On a dispensing gantry, this plate joins the cross axis to the vertical axis. The datum is the centre of the cross axis's carriage, x right and y up.
- Behind: the carriage has M5 threads at (±52.5, ±45) and 4 mm dowels at (0, ±45), standing out 5 mm.
- In front: the vertical module, 100 mm wide with a flat back. It fixes with M6 screws from its own side at x −6 and 34, y 139.6 and −110.4. It covers part of the carriage's screws.
- A cable bracket on the back takes M4 screws at (−25, 128) and (15, 128).
- It may not hang below the module's end, at y −133.
- Loads: a jammed nozzle pushes up with 840 N, 105 mm ahead of the middle of the plate's thickness. The worst is a crash: with the head lowered, the gantry's two front-to-back motors drive the mixer holder against a workpiece with 840 N, forward or back, at y −293.
- 120 a year.

The jam puts 840 × 0.105 = 88 N m on the plate. The module's two screw rows are 250 mm apart, so each pulls or pushes with 353 N. The upper row lies 95 mm beyond the carriage's screws. Across a section 100 × 12 mm that gives 353 × 95 / 2400 = 14 MPa, little for 6061-T6.

The crash bends the plate harder. The lower row takes 840 × (293 + 140) / 250 = 1455 N, and the upper row 615 N the other way. The lower row lies 65 mm beyond the carriage's screws, which gives 1455 × 65 / 2400 = 39 MPa; at the upper row it is 615 × 95 / 2400 = 24 MPa. 6061-T6 yields at about 240 MPa, so 12 mm is still enough.

I mill it from 12 mm plate and anodise it. The thickness gives the M6 screws a full thread. It also lets the carriage screws' heads sink 5.5 mm, which matters because the module lies over part of them.

The body is as wide as the module, 100 mm. Only round the carriage screws does it widen, to 122 mm, with 7 mm radii at the steps. It runs from y −120 to 165.

Two blind reamed holes in the back fit the dowels and set the plate square.

The part in OpenSCAD (millimetres):

```openscad
// Saddle plate.

$fn = 96;
eps = 0.01;

PLATE = 4.76;
HEIGHT = 700;
BASE_Z = 130;
TOP_Z = BASE_Z + HEIGHT;
TABLE_Z = TOP_Z + PLATE;
POST_L = 269;
POST_PLATE_T = 12;
SEAT_Z = TABLE_Z + POST_L + 2 * POST_PLATE_T;
MODULE_W = 100;
HALF = MODULE_W / 2;
CARRIAGE_H = 65;
WING = 10;
WING_X = HALF - WING / 2;
WING_ROW = [-52.5, -17.5, 17.5, 52.5];
DOWEL_D = 4;  // ISO 2338, one in each wing
DOWEL_L = 10;
Z_ZERO = 1656;
Z_MOUNTS = [262, 512];  // fixing screws
MOUNT_X = [-6, 34];
SHOE_T = 10;
BEAM_H = 101.6;
BEAM_Z = SEAT_Z + CARRIAGE_H + SHOE_T;
BEAM_TOP = BEAM_Z + BEAM_H;
X_AXIS_Z = BEAM_TOP - HALF;
SADDLE_T = 12;
SADDLE_Y = [-120, 165];
SADDLE_EAR = [61, 55];
CHAIN_R = 54;
X_SHELF_Z = BEAM_TOP + 2 * CHAIN_R;
SHELF_DROP = 30;
X_SHELF_BOLTS = [-25, 15];
CLEARANCE = 5.5;  // M5, ISO 273, medium
COUNTERBORE = 9.5;
LEAD_IN = 0.5;

module through(d) {
    translate([0, 0, -eps])
        cylinder(d = d, h = SADDLE_T + 2 * eps);
}

// Clearance hole, counterbored so deep from the top.
module clear(bored) {
    through(CLEARANCE);
    translate([0, 0, SADDLE_T - bored])
        cylinder(d = COUNTERBORE, h = bored + eps);
}

// Reamed, blind, for half of a dowel's length.
module dowel_hole(play = 0.02) {
    r = (DOWEL_D + play) / 2;
    translate([0, 0, -eps]) {
        cylinder(r = r, h = DOWEL_L / 2 + 1 + eps);
        cylinder(r1 = r + LEAD_IN + eps, r2 = r, h = LEAD_IN + eps);
    }
}

module outline() {
    ear = SADDLE_EAR[0];
    reach = SADDLE_EAR[1];
    // outer corners 3, inner corners 7
    offset(r = 3) offset(delta = -3)
        offset(r = -7) offset(delta = 7)
            union() {
                translate([-HALF, SADDLE_Y[0]])
                    square([MODULE_W, SADDLE_Y[1] - SADDLE_Y[0]]);
                square([2 * ear, 2 * reach], center = true);
            }
}

difference() {
    linear_extrude(SADDLE_T)
        outline();

    for (x = [-WING_ROW[3], WING_ROW[3]], y = [-WING_X, WING_X])
        translate([x, y, 0])
            clear(bored = 5.5);

    for (y = [-WING_X, WING_X])
        translate([0, y, 0])
            dowel_hole();

    // threads stand at their major diameter
    for (z = Z_MOUNTS, x = MOUNT_X)
        translate([x, Z_ZERO - z - X_AXIS_Z, 0])
            through(6);

    for (x = X_SHELF_BOLTS)
        translate([x, X_SHELF_Z - SHELF_DROP - X_AXIS_Z, 0])
            through(4);
}
```
